In a wafer robot with two nested shafts, the outer one turns the right arm in vacuum with 8 N·m, at peak 24 N·m; twelve are made a year. With heights from the hub floor's underside, it runs in two 6010 bearings (50 x 80 x 16 mm, inner rings 59.6 mm across) at 64 to 80 and -16 to 0 mm, drawn together by an M50 x 1.5 nut 11 mm wide under the lower one, and carries a rotor of 48.06 mm bore from -78 to -28 mm. The arm lies on its top at 88 mm with three M4 screws on a 44 mm circle, and inside it two 6804 bearings (20 x 32 x 7 mm), at 81 to 88 and -80 to -73 mm, guide the 20 mm inner shaft.

Bearings and rotor set the diameters, not strength: at the thread's relief, 47.9 mm outside and 29 mm inside, the peak torque gives only 1.3 MPa of shear. The shaft is turned from 316L, which stays clean in vacuum without a coat. Rotor seat, thread, journal and lower inner seat are cut in one chucking, so that they run true to each other.

The shaft goes down through both large bearings from above, so its diameters step down toward the lower end. The nut's 48.4 mm core passes over the 48 mm rotor seat. The 50 mm journal ends 0.5 mm inside the lower bearing, so the nut clamps the ring and not the shaft. The head is 58 mm across and touches only the upper bearing's inner ring.

The 29 mm bore leaves a 1.5 mm shoulder behind each small bearing, and 4.5 mm of room round the inner shaft.

The part in build123d (millimetres):

```python
"""Outer shaft."""

from itertools import pairwise
from math import acos, copysign, cos, radians, sin, tan
from build123d import *

PITCH = {4: 0.7, 5: 0.8, 6: 1, 8: 1.25, 10: 1.5, 12: 1.75, 16: 2}
M4, M5, M6, M8, M10, M12, M16 = PITCH.items()  # a thread is (diameter, pitch)
B6010 = (50, 59.6, 80, 16)
B6804 = (20, 23.8, 32, 7)
SHAFT_FIT = 0.012
THIN_SEAT_FIT = -0.01
RIGHT_ARM_Z = 88
DRIVE_FLANGE_T = 16
DRIVE_NECK = 80
MOTOR_L = 50
MOTOR_Z = (-78, -145)
OUTER_PCD = 44
SHAFT_END = -80
ROTOR_SEAT = 48
SHAFT_THREAD = (50, 1.5)
CUT = Mode.SUBTRACT


def turn(point, angle):
    c, s = cos(radians(angle)), sin(radians(angle))
    return point[0] * c - point[1] * s, point[0] * s + point[1] * c


def circle_of(d, count, start=0):
    return [turn((d / 2, 0), start + 360 * k / count) for k in range(count)]


def threaded(screw, tip, shoulder):
    """Part of a turned profile: an outside thread from its chamfered tip to the relief at its shoulder."""
    d, pitch = screw
    relief, root = shoulder + copysign(1.6 * pitch, tip - shoulder), d / 2 - 0.7 * pitch
    return [(d / 2, tip, -0.65 * pitch), (d / 2, relief), (root, relief), (root, shoulder)]


def bent_path(points, radii, closed=False):
    """Straights and tangent arcs through corner points; a negative radius is a chamfer of that size."""
    corners = []
    for k, (p, r) in enumerate(zip(points, radii)):
        if not r:
            corners.append((p, None, p))
            continue
        a, b = (points[k - 1] - p).normalized(), (points[(k + 1) % len(points)] - p).normalized()
        half = acos(a.dot(b)) / 2
        if r < 0:
            corners += [(q, None, q) for q in (p - a * r, p - b * r)]
        else:
            corners.append((p + a * (r / tan(half)), p + (a + b).normalized() * (r / sin(half) - r), p + b * (r / tan(half))))
    edges = []
    for this, following in pairwise(corners + corners[:1] if closed else corners):
        if this[1] is not None:
            edges.append(Edge.make_three_point_arc(*this))
        if (following[0] - this[2]).length > 1e-6:
            edges.append(Edge.make_line(this[2], following[0]))
    return Wire(edges)


def outline(points):
    """A closed wire through (u, v) or (u, v, corner radius)."""
    return bent_path([Vector(p[0], p[1]) for p in points], [p[2] if len(p) > 2 else 0 for p in points], closed=True)


def across(axis, at, frame):
    plane = {"x": Plane.YZ.offset(at), "y": Plane.XZ.offset(-at), "z": Plane.XY.offset(at)}[axis]
    plane = Plane(frame * plane.location)
    return plane, -plane.z_dir if axis == "y" else plane.z_dir


def rod(d, start, end, at=((0, 0),), axis="z", mode=Mode.ADD, frame=Location()):
    plane, way = across(axis, start, frame)
    with BuildSketch(plane) as sketch:
        with Locations(*at):
            Circle(d / 2)
    extrude(sketch.sketch, end - start, dir=way, mode=mode)


def drill(d, start, end, at=((0, 0),), axis="z", frame=Location()):
    rod(d, start, end, at, axis, CUT, frame)


def tap(screw, start, end, at=((0, 0),), axis="z", frame=Location()):
    """A tapped hole; its core hole goes two pitches deeper than the thread."""
    d, pitch = screw
    drill(d, start, end, at, axis, frame)
    drill(d - pitch, start, end + copysign(2 * pitch, end - start), at, axis, frame)


def turned(profile, mode=Mode.ADD, frame=Location()):
    """A profile of (radius, z) turned about z."""
    with BuildSketch(Plane(frame * Plane.XZ.location)) as sketch:
        add(Face(outline(profile)))
    revolve(sketch.sketch, Axis.Z.located(frame), mode=mode)


with BuildPart() as part:
    seat, wide, journal, shoulder = (B6804[2] + THIN_SEAT_FIT) / 2, B6804[3], (B6010[0] + SHAFT_FIT) / 2, MOTOR_Z[0] + MOTOR_L
    turned([(seat, SHAFT_END, -0.5), (ROTOR_SEAT / 2, SHAFT_END, -1), (ROTOR_SEAT / 2, shoulder), *threaded(SHAFT_THREAD, shoulder, 0.5 - DRIVE_FLANGE_T),
            (journal, 0.5 - DRIVE_FLANGE_T), (journal, DRIVE_NECK), (29, DRIVE_NECK), (29, RIGHT_ARM_Z, -0.5), (seat, RIGHT_ARM_Z, -0.5),
            (seat, RIGHT_ARM_Z - wide), (14.5, RIGHT_ARM_Z - wide), (14.5, SHAFT_END + wide), (seat, SHAFT_END + wide)])
    tap(M4, RIGHT_ARM_Z, RIGHT_ARM_Z - 7.5, circle_of(OUTER_PCD, 3, 60))

result = part.part
```
